- Carries a drone's flight controller on soft mounts, so that rotor vibration doesn't reach its sensors. In hover the rotors turn at 49 Hz at the greatest take-off mass, 120 kg, and at 34 Hz with an empty tank, 56 kg.
- Datum: tray centre. Four gel mounts, 15 mm across, tapped M4 and 1.5 N/mm each, stand at (±96, ±40) mm.
- The controller is 92 × 60 mm and weighs 150 g. It is screwed from below with M3 at (±38, ±22).
- 120 a year.
- Dry, under a cover. There is room for 240 × 180 mm.

Soft mounts only help if the mass on them rings well below the slowest hover, 34 Hz. A flat 2 mm sheet of 6061, 210 × 104 mm, weighs about 100 g. With the controller that makes 0.25 kg on 6 N/mm, so √(6000 / 0.25) / 2π = 25 Hz. At twice that frequency, 49 Hz, roughly a third of the vibration gets through, before damping. At 34 Hz it is 1 / ((34 / 25)² − 1) = 1.2 times, so with an empty tank these mounts make the vibration worse. The designer of the mounts is therefore asked for 0.7 N/mm each, in the same size and thread: √(2800 / 0.25) / 2π = 17 Hz, and a third gets through at 34 Hz, a seventh at 49 Hz. These sink 0.9 mm under the 0.25 kg, and the tray's holes suit them as they are. A much lighter tray would pass more, so there is no point in paring it down.

The length comes from the mounts: 9 mm of sheet lies beyond their centres at each end, and 12 mm at each side. Two windows, 28 × 60 mm, lie between the controller and the mounts.

It is one laser-cut outline with no bends. Tumbling takes the edges off before anodising.

The model, in build123d:

```python
"""Avionics tray."""

from build123d import *

CLEAR = {3: 3.4, 4: 4.5, 5: 5.5, 6: 6.6}  # clearance holes
QUARTERS = [(1, 1), (-1, 1), (-1, -1), (1, -1)]
TRAY_L, TRAY_W, TRAY_T, TRAY_SCREW, TRAY_WINDOW_X, TRAY_WINDOW = 210, 104, 2, (96, 40), 72, (28, 60, 6)
CONTROLLER_SCREW = (38, 22)


def corners(x, y):
    return [(sx * x, sy * y) for sx, sy in QUARTERS]


def circles(d, spots):
    return Sketch([Face(Wire.make_circle(d / 2, Plane((x, y, 0)))) for x, y in spots])


with BuildPart() as tray:
    with BuildSketch():
        RectangleRounded(TRAY_L, TRAY_W, 8)
        with Locations((TRAY_WINDOW_X, 0), (-TRAY_WINDOW_X, 0)):
            RectangleRounded(*TRAY_WINDOW, mode=Mode.SUBTRACT)
        add(circles(CLEAR[4], corners(*TRAY_SCREW)), mode=Mode.SUBTRACT)
        add(circles(CLEAR[3], corners(*CONTROLLER_SCREW)), mode=Mode.SUBTRACT)
    extrude(amount=TRAY_T)

result = tray.part
```
